The gripper's half of a robot tool changer. Depths are from the mating face; angles are from the middle of the module flat, anticlockwise as seen from the gripper.
- Gripper: ISO 9409-1-125-6-M10, with an 80 mm bore for its 5 mm pilot. Thickness at most 50 mm, diameter at most 220 mm.
- Steel lock ring: 148.95 mm, 21 mm thick, front face 1.2 mm deep. Six M10 threads, the first at 15°, and one 10 mm dowel at 165°, on a 134 mm circle; it is pulled out of the body with up to 23 kN.
- The robot half enters: a 105.8 mm nose to 28 mm; a cam, 79.2 mm across at 31 mm and 73.6 mm at 35 mm; the 18 mm head of the cam's screw, to 35.5 mm; 15 mm balls centred 16 mm deep at 50.2 mm radius.
- Twelve air seals on a 174 mm circle, 21° apart, the first at 84°: 20 mm heads with a shoulder 2.5 mm proud, to be pushed back 1.5 mm, and a 16.5 mm cone, 30° a side. Each leads to a G3/8 side port, for fittings with 8 mm studs that seal on the spot face.
- Signal module: flat seat, 10 mm key, four M6 at 70 × 22 mm.
- Stand peg: 7 mm hole near the rim.
- Made: 300 a year.

Every gripper carries this half, so it is aluminium 7075-T6, turned from bar, then milled, drilled and anodised. The ring's pocket and the gripper's bore are turned in one chucking, so gripper and lock share an axis.

At 41 mm thick, the body lets the cam and its screw head into the 80 mm bore and still leaves 5.5 mm for the gripper's 5 mm pilot. The 149 mm pocket is 22.2 mm deep. Behind it a 108 mm room clears the nose, and its 2 mm chamfer clears the balls, which reach 54.5 mm radius at that depth.

The ring's screws come from the gripper side and have 7.8 mm of aluminium under their heads; each carries 23 / 6 = 3.8 kN. The gripper's M10 threads run through to the pocket, 18.8 mm long.

Each air seal meets a 1 mm recess and a cone of its own angle, which gives the 1.5 mm of squeeze. The flat lies 85 mm from the axis. Pry slots in the rim free halves that stick.

The part in CadQuery (millimetres):

```python
"""Tool body."""

import math
import cadquery as cq


def tan(degrees):
    return math.tan(math.radians(degrees))


def spaced(first, count):
    return [first + k * 360 / count for k in range(count)]


M6 = (6, 1, 5)
M10 = (10, 1.5, 8.5)
G3_8 = (16.66, 1.337, 15.25)
DRILL_POINT, JIG_POINT = 140, 118  # carbide drills, and the twist drill of the port jig
EDGE = 0.5  # broken edges and the mouths of holes
THREAD_MOUTH = 0.2
TAP_LEAD = 2.5  # pitches that a tap runs on past the full thread
LEAD = 1  # lead-in of pilots and seats
OUTER_D = 200
FLAT_X = 85  # from the axis to the module flat
KEY_W, KEY_DEPTH = 10, 3  # the groove that locates a module
MODULE_PITCH = (70, 22)  # four M6 in the flat, across and along the axis
MODULE_THREAD = 9
PRY_ANGLES = (90, 217.5, 322.5)
PRY_W, PRY_DEPTH, PRY_R = 3, 3, 96
ISO_R, ISO_ANGLES = 62.5, spaced(0, 6)
ISO_PILOT_D, ISO_PIN_D, ISO_PIN_DEPTH = 80, 10, 12
ISO_PIN_ANGLES = spaced(90, 2)
M10_CLEAR = 11
PORT_COUNT, PORT_FIRST, PORT_PITCH = 12, 84, 21
PORT_ANGLES = [PORT_FIRST + k * PORT_PITCH for k in range(PORT_COUNT)]
SPOT_R = 98  # from the axis to the spot faces
PORT_SPOT_D, PORT_SPOT_ROUND, PORT_THREAD, PORT_STUD = 25, 1, 12, 8
AIR_R = 87
WAY_D = 9  # the bore of a fitting
WAY_R = SPOT_R - PORT_STUD - WAY_D / 2  # each air way meets its port behind the stud
STANDOFF = 1
TIE_R, TIE_ANGLES = 67, spaced(15, 6)  # the screws that hold the lock ring, here called the race
ROOM_D = 21
CONE_D = 16.5
CONE_ANGLE = 30
TOOL_T, TOOL_PORT_Z = 41, 21
MOUTH_DEPTH = 1  # recess round each cone, for the head of its air seal
RACE_D = 149
RACE_T = 21
RACE_GAP = 0.2
RACE_Z = STANDOFF + RACE_GAP
RACE_POCKET = RACE_Z + RACE_T
NOSE_ROOM_D, NOSE_ROOM_DEPTH, NOSE_ROOM_EDGE = 108, 31, 2  # the chamfer clears the balls
RACE_BORE_D = 17.5
RACE_BORE_DEPTH = 11
RACE_DOWEL_ANGLE = 165
RACE_DOWEL_SEAT_D = 9.98  # reamed under size, as aluminium asks
STAND_ANGLE, STAND_R, STAND_D, STAND_DEPTH = 50, 94, 7, 12  # takes the locating peg of a tool stand


def turned(*points):
    """A turned solid; its half section runs through (radius, z) corners."""
    return cq.Workplane("XZ").polyline(points).close().revolve(360, (0, 0), (0, 1))


def point_length(d, point=DRILL_POINT):
    return d / 2 / tan(point / 2)


def tapped_depth(thread, length):
    """How deep the tap goes for this length of full thread."""
    return round(length + TAP_LEAD * thread[1], 1)


def drilled_depth(thread, length):
    """A blind thread is drilled a little deeper than it is tapped."""
    return math.ceil(2 * (tapped_depth(thread, length) + 1.5 * thread[1])) / 2


def pilot_drill(d):
    """The drill before a reamer."""
    return round(d - 0.2, 1)


def hole(*steps, mouth=0, point=180):
    """The room of a stepped hole that goes down from z = 0; steps: (diameter, depth)."""
    first = steps[0][0] / 2
    points, top = [(0, 0), (first + mouth, 0)], mouth
    for d, depth in steps:
        points += [(d / 2, -top), (d / 2, -depth)]
        top = depth
    points.append((0, -top - round(point_length(steps[-1][0], point), 3)))
    return turned(*dict.fromkeys(points))


def tapped(thread, length, mouth=THREAD_MOUTH, point=DRILL_POINT):
    return hole((thread[0], tapped_depth(thread, length)), (thread[2], drilled_depth(thread, length)), mouth=mouth, point=point)


def reamed(d, depth):
    """A blind reamed hole, drilled a little deeper."""
    return hole((d, depth), (pilot_drill(d), depth + 1), mouth=EDGE, point=DRILL_POINT)


def port(spot_d, thread, length, point, root):
    """A spot-faced pipe thread that goes down from its spot face."""
    depth = OUTER_D / 2 - SPOT_R + 1
    spot = cq.Workplane("XY").circle(spot_d / 2).extrude(depth).faces("<Z").edges().fillet(root)
    return spot.union(tapped(thread, length, EDGE, point))


def on_circle(radius, angles, z, up=True):
    """Places on a bolt circle, on a face that looks up or down."""
    face = cq.Location((radius, 0, z), (1, 0, 0), 0 if up else 180)
    return [cq.Location((0, 0, 0), (0, 0, 1), a) * face for a in angles]


def on_rim(radius, angles, z):
    """Places on a rim, looking outward."""
    face = cq.Location((radius, 0, z), (0, 1, 0), 90)
    return [cq.Location((0, 0, 0), (0, 0, 1), a) * face for a in angles]


def placed(room, places):
    """Copies of a room, to be cut at these places."""
    return cq.Workplane(obj=cq.Compound.makeCompound([room.val().moved(p) for p in places]))


AIR_PORT = port(PORT_SPOT_D, G3_8, PORT_THREAD, JIG_POINT, PORT_SPOT_ROUND)

r, pilot, room = OUTER_D / 2, ISO_PILOT_D / 2, NOSE_ROOM_D / 2
# takes the cone and head of an air seal
mouth = turned(
    (0, 0), (ROOM_D / 2, 0), (ROOM_D / 2, -MOUTH_DEPTH), (CONE_D / 2, -MOUTH_DEPTH), (0, -MOUTH_DEPTH - CONE_D / 2 / tan(CONE_ANGLE)))
body = turned(
    (RACE_D / 2 + EDGE, 0), (r - EDGE, 0), (r, EDGE), (r, TOOL_T - EDGE), (r - EDGE, TOOL_T),
    (pilot + EDGE, TOOL_T), (pilot, TOOL_T - EDGE), (pilot, NOSE_ROOM_DEPTH + LEAD), (pilot + LEAD, NOSE_ROOM_DEPTH),
    (room, NOSE_ROOM_DEPTH), (room, RACE_POCKET + NOSE_ROOM_EDGE), (room + NOSE_ROOM_EDGE, RACE_POCKET),
    (RACE_D / 2, RACE_POCKET), (RACE_D / 2, EDGE))

# The flat with its key groove and four threads
flat = cq.Workplane("YZ", origin=(FLAT_X, 0, TOOL_T / 2))
across, along = MODULE_PITCH
module_places = [
    cq.Location((FLAT_X, y, TOOL_T / 2 + z), (0, 1, 0), 90)
    for y in (-across / 2, across / 2) for z in (-along / 2, along / 2)]
body = (
    body
    .cut(flat.rect(OUTER_D, OUTER_D).extrude(OUTER_D))
    .cut(flat.rect(KEY_W, OUTER_D).extrude(KEY_DEPTH, both=True))
    .cut(placed(tapped(M6, MODULE_THREAD), module_places))
)

# Slots in the rim of the mating face, which take a screwdriver if the halves stick
pry_slot = cq.Workplane("XY").slot2D(OUTER_D - 2 * PRY_R + PRY_W, PRY_W).extrude(PRY_DEPTH, both=True)
body = body.cut(placed(pry_slot, on_circle(OUTER_D / 2, PRY_ANGLES, 0)))

# Pass-throughs
body = (
    body
    .cut(placed(hole((WAY_D, TOOL_PORT_Z), point=DRILL_POINT), on_circle(WAY_R, PORT_ANGLES, 0, up=False)))
    .cut(placed(mouth, on_circle(AIR_R, PORT_ANGLES, 0, up=False)))
    .cut(placed(AIR_PORT, on_rim(SPOT_R, PORT_ANGLES, TOOL_PORT_Z)))
)

# Gripper face
body = (
    body
    .cut(placed(hole((M10[0], TOOL_T), mouth=THREAD_MOUTH), on_circle(ISO_R, ISO_ANGLES, TOOL_T)))
    .cut(placed(reamed(ISO_PIN_D, ISO_PIN_DEPTH), on_circle(ISO_R, ISO_PIN_ANGLES, TOOL_T)))
    .cut(placed(hole((STAND_D, STAND_DEPTH), point=DRILL_POINT), on_circle(STAND_R, [STAND_ANGLE], TOOL_T)))
)

# Fastening of the race
body = (
    body
    .cut(placed(hole((RACE_BORE_D, RACE_BORE_DEPTH), (M10_CLEAR, TOOL_T)), on_circle(TIE_R, TIE_ANGLES, TOOL_T)))
    .cut(placed(hole((RACE_DOWEL_SEAT_D, TOOL_T), mouth=EDGE), on_circle(TIE_R, [RACE_DOWEL_ANGLE], TOOL_T)))
)

result = body
```
